This hub joins an omnidirectional wheel to its driven spindle on a heavy carrier, and passes on up to 9 kN of wheel load and 258 N m of torque; 160 are needed a year, and light ones, since the wheel is unsprung. From the wheel's middle, outward positive (mm), the spindle has a 1:10 taper, 40 in diameter at 11 and ending at 56, with a key 10 wide and 8 high sunk 6 deep, and an M12 bolt pulls a 54 mm cap against the hub with 40 kN; the fixed bearing housing, 82 in diameter, reaches in from the inner side as far as 8. Two roller-carrying plates lie at ±62, each with a 100.3 bore, eight 9 mm holes and two 6.1 mm dowel holes on a 116 circle, and the rollers come within 71 of the axle.

Room for the bearing housing shapes this part. From the inner side I bore it 94 wide, which clears the housing by 6 all round, up to a web that starts at 11 and leaves 3 mm at the housing's end. All the torque passes through the solid part from there to 57.5.

I turn it from 7075-T6 bar: about 3.1 kg, against nearly 9 in steel. The taper slides on by hand and grips when drawn up. With 0.12 friction, 40 kN gives about 530 N m, twice the peak, and the broached keyway is a reserve. The bore runs 1.5 mm past the spindle's end, so the cap always pulls on the hub.

The outside is 132, 5 mm inside the rollers. A 100 mm spigot at each end only guides the plates on, with 0.3 mm of play; the dowels, with 0.1, centre them. Eight M8 threads, 18 deep, and two dowels a side hold them.

The model, in FreeCAD:

```python
"""Wheel hub. Hollow on its inner side, where the bearing housing reaches in. It slides on by hand, and its bolt draws it 0.4 up the taper with 40 kN,
which holds 500 N m without the key; a puller takes it by the outer M8 threads."""

import math
import FreeCAD as App
import Part
from FreeCAD import Vector

ROLLERS = 8
SIDE_T = 10
HUB_D, HUB_L, HUB_PILOT, HUB_PILOT_L, HUB_HOLLOW, HUB_PCD = 132, 124, 100, 5, 94, 116
HUB_WEB, HUB_FACE, HUB_RECESS = 11, 57.5, 84
HUB_TAPER = 1 / 10
HUB_DOWEL_D = 6
HUB_DOWEL_L = 20
PIN_TIGHT = 0.02
SEAT_D = 40
WHEEL_KEY = (10, 8, 36, 6)
PITCH = {3: 0.5, 4: 0.7, 5: 0.8, 6: 1, 8: 1.25, 10: 1.5, 12: 1.75}
CORE = {3: 2.5, 4: 3.3, 5: 4.2, 6: 5, 8: 6.8, 10: 8.5, 12: 10.2}


def pair(across, x=0, y=0):
    return [(x - across / 2, y), (x + across / 2, y)]


def ring(pcd, count=4, start=0, x=0, y=0):
    turns = [math.radians(start + 360 * k / count) for k in range(count)]
    return [(x + pcd / 2 * math.cos(a), y + pcd / 2 * math.sin(a)) for a in turns]


def bores(part, plane, points, d, depth):
    """Plain holes from a plane down into the part."""
    down = plane.Rotation.multVec(Vector(0, 0, -1))
    for x, y in points:
        part = part.cut(Part.makeCylinder(d / 2, depth, plane.multVec(Vector(x, y, 0)), down))
    return part


def tapped(part, plane, points, size, depth):
    """Blind threads, drilled two pitches deeper."""
    part = bores(part, plane, points, size, depth)
    return bores(part, plane, points, CORE[size], depth + 2 * PITCH[size])


def keyway_top(d, key):
    return d / 2 + key[1] - key[3] + 0.3


def level(z):
    return App.Placement(Vector(0, 0, z), App.Rotation())


def underside(z):
    return App.Placement(Vector(0, 0, z), App.Rotation(Vector(1, 0, 0), 180))


def taper_at(z):
    """The radius of the wheel's seat, a keyed taper of 1:10."""
    return (SEAT_D - HUB_TAPER * (z - HUB_WEB)) / 2


end = HUB_L / 2 + HUB_PILOT_L
hub = Part.makeCylinder(HUB_D / 2, HUB_L, Vector(0, 0, -HUB_L / 2))
hub = hub.fuse(Part.makeCylinder(HUB_PILOT / 2, 2 * end, Vector(0, 0, -end))).removeSplitter()
hub = bores(hub, underside(-end), [(0, 0)], HUB_HOLLOW, end + HUB_WEB)
hub = bores(hub, level(end), [(0, 0)], HUB_RECESS, end - HUB_FACE)
hub = hub.cut(Part.makeCone(taper_at(HUB_WEB), taper_at(HUB_FACE), HUB_FACE - HUB_WEB, Vector(0, 0, HUB_WEB)))

rims = [e for e in hub.Edges if isinstance(e.Curve, Part.Circle)]
hub = hub.makeChamfer(0.8, [e for e in rims if abs(e.Curve.Center.z) > end - 0.1
                            or e.Curve.Radius > HUB_D / 2 - 0.1
                            or e.Curve.Radius < SEAT_D / 2 + 0.1])

hub = hub.cut(Part.makeBox(WHEEL_KEY[0], keyway_top(SEAT_D, WHEEL_KEY), HUB_FACE - HUB_WEB,
                           Vector(-WHEEL_KEY[0] / 2, 0, HUB_WEB)))

for face in (level(HUB_L / 2), underside(-HUB_L / 2)):
    hub = tapped(hub, face, ring(HUB_PCD, ROLLERS, 180 / ROLLERS), 8, 18)
    hub = bores(hub, face, pair(HUB_PCD), HUB_DOWEL_D - PIN_TIGHT, HUB_DOWEL_L - SIDE_T + 2)

result = hub
Part.show(result)
```
